- One of two folding blades on a drone rotor that turns anticlockwise seen from above.
- Datum: the pivot axis, upright, 34 mm from the rotor's axis.
- Pivot: a bronze bush, 12 mm outside and 14 mm high, stays in the blade for good.
- Hub: holds the blade's root between two thrust washers, 24 mm across, whose faces are 14 mm apart.
- Fold: 95° each way. The hub's central block is 24 mm wide and ends 16 mm from the pivot.
- Tip: 381 mm from the rotor's axis.
- Lift of the pair: 114 N at 3,500 rpm in hover, 186 N at 4,500 rpm for seconds.
- Torque for the pair: 4.2 N·m in hover.
- Outdoors, wet, -10 to 50 °C.
- 1,200 a year.

A twisted blade at 1,200 a year suits a two-part injection mould. PA6-GF30 is stiff enough and grips the bush.

Pull and lift load the root together. At about 65 g, centred 160 mm out, full speed gives 0.065 x 0.16 x 471² = 2.3 kN. The eye is 24 mm across and 14 mm deep, so beside the 12 mm bush it keeps about 165 mm², which sees 14 MPa from the pull.

Each blade's 93 N of lift at full speed, about 233 mm beyond the pivot, bends the root by 22 N·m. The pull acts about 6 mm above the eye's mid-height and takes back 14 N·m. The other 8 N·m, on 12 x 14² / 6 = 392 mm³, adds 20 MPa. That makes 34 MPa, before the blade flexes upward and the pull takes back more. Moist PA6-GF30 breaks at about 110 MPa at 23 °C, and at less when warm, so the root holds.

A solid root that deep would sink and cool slowly. The eye's two sides instead run on under the blade as ribs, and fade out 126 mm from the rotor's axis. The eye lies 10 mm below the chord and 4 mm above it, so that the pull offsets part of the lift's bending.

The section is about 5.5 mm thick where the ribs end and 2 mm at the tip. Pitch peaks at 15.5° and falls to 11°. A small flat on the eye takes the gate.

The model, in CadQuery:

```python
"""Blade CCW."""

import math
from functools import partial
import cadquery as cq

SIDES = (1, -1)
PROP_R = 381
BLADE_PIVOT_R = 34
BLADE_ROOT = 14
BLADE_EYE_R = 12
BLADE_CUFF, CUFF_H, ROOT_DRAFT = (26, 4), 4, 1
EYE_DEPTH = BLADE_ROOT - CUFF_H  # the eye lies mostly below the chord, so that the blade's pull offsets the moment of its lift
EYE_BUSH_D = 12
BLADE_ROWS = [(BLADE_PIVOT_R, BLADE_EYE_R, -BLADE_EYE_R, 0, 4, 1.8, 0), (50, 15.5, -13.5, 0, 4.6, 1.5, 0), (72, 17, -18, 12, 5.2, 1.5, 0.3),
    (126, 20, -32, 15, 6, 3.6, 0.3), (190, 23, -22, 15.5, 5, 3.5, 2.5), (280, 27, -7, 14, 3, 2.7, 3.5), (PROP_R, 32, 9, 11, 2, 1.6, 3.5)]
BLADE_RIB_Y, BLADE_RIB_COVE = 5.6, 1  # y of the ribs' inner flanks, and radius of the cove where they meet the blade
BLADE_RIBS = [(BLADE_EYE_R - BLADE_RIB_Y, EYE_DEPTH), (4.5, EYE_DEPTH), (4.5, 8), (4, -0.8)]  # width, and depth below the chord, at the first four radii


def section_plane(row):
    """The workplane across the blade at one of its radii."""
    return cq.Workplane("YZ", origin=(row[0] - BLADE_PIVOT_R, 0, 0))


def on_chord(row, hand, back, up):
    """A point of a blade's section: back along the chord, as a part of it, and up from there."""
    _, lead, trail, pitch, *_, high = row
    return (hand * (lead + back * (trail - lead)), (0.35 - back) * (lead - trail) * math.tan(math.radians(pitch)) + high + up)


def aerofoil(row, hand):
    """One section of a blade: over it to the trailing edge, and back under it to the leading edge."""
    point, (thick, camber) = partial(on_chord, row, hand), row[4:6]
    over, under = camber + thick / 2, camber - thick / 2
    return (
        section_plane(row)
        .bezier([point(0, 0), point(0.02, 1.3 * over), point(0.5, 1.2 * over), point(0.995, 0.8)])
        .lineTo(*point(1, 0))
        .bezier([point(1, 0), point(0.5, 1.2 * under), point(0.02, 1.4 * under), point(0, 0)])
        .close()
        .val()
    )


def cuff_outline(z):
    """The eye and the cuff that tapers from it onto the blade; it leans in from the parting."""
    (length, tip), draft = BLADE_CUFF, 0.06 * abs(z)
    lean = math.acos((BLADE_EYE_R - tip) / length)
    eye, end = (
        [(x + (r - draft) * math.cos(a), (r - draft) * math.sin(a)) for a in angles]
        for x, r, angles in ((0, BLADE_EYE_R, (lean, math.pi, -lean)), (length, tip, (-lean, 0, lean)))
    )
    return (
        cq.Workplane("XY", origin=(0, 0, z))
        .moveTo(*eye[0])
        .threePointArc(*eye[1:])
        .lineTo(*end[0])
        .threePointArc(*end[1:])
        .close()
        .val()
    )


def rib_outline(row, hand, side, width, depth):
    """A section of the rib on one side, from inside the blade down to its depth, with a cove toward the other rib."""
    (lead, trail), r = row[1:3], BLADE_RIB_COVE
    top, bulge = max(r + 0.1 - depth, 0), r * (1 - math.sqrt(0.5))
    draft = (top + depth) * math.tan(math.radians(ROOT_DRAFT))
    corners = [(0, top - r), (draft, -depth), (width - draft, -depth), (width, top), (-r, top), (-bulge, top - bulge)]
    *flanks, cove = (on_chord(row, hand, (lead - side * (BLADE_RIB_Y + y)) / (lead - trail), up) for y, up in corners)
    return section_plane(row).polyline(flanks).threePointArc(cove, flanks[0]).close().val()


def blade_root(hand, rows):
    """The cuff on top; below it the eye, whose two sides run on as ribs."""
    cuff = cq.Workplane(obj=cq.Solid.makeLoft([cuff_outline(z) for z in (0, CUFF_H)], True))
    foot = BLADE_EYE_R - EYE_DEPTH * math.tan(math.radians(ROOT_DRAFT))
    eye = (
        cq.Workplane("YZ")
        .polyline([(0, 0), (BLADE_EYE_R, 0), (foot, -EYE_DEPTH), (0, -EYE_DEPTH)])
        .close()
        .revolve(180, (0, 0, 0), (0, 1, 0))
    )
    ribs = [cq.Solid.makeLoft([rib_outline(row, hand, side, *size) for row, size in zip(rows, BLADE_RIBS)], True) for side in SIDES]
    gate = (
        cq.Workplane("YZ", origin=(0.6 - BLADE_EYE_R, 0, 0))
        .rect(4 * BLADE_EYE_R, 4 * BLADE_EYE_R)
        .extrude(-BLADE_EYE_R)
    )
    return cuff.union(eye.add(ribs)).cut(gate)  # a flat for the gate


hand = 1
rows = BLADE_ROWS

blade = cq.Workplane(obj=cq.Solid.makeLoft([aerofoil(row, hand) for row in rows], True))
bush = cq.Workplane("XY", origin=(0, 0, -EYE_DEPTH)).circle(EYE_BUSH_D / 2).extrude(BLADE_ROOT)

result = blade.union(blade_root(hand, rows)).cut(bush)
```
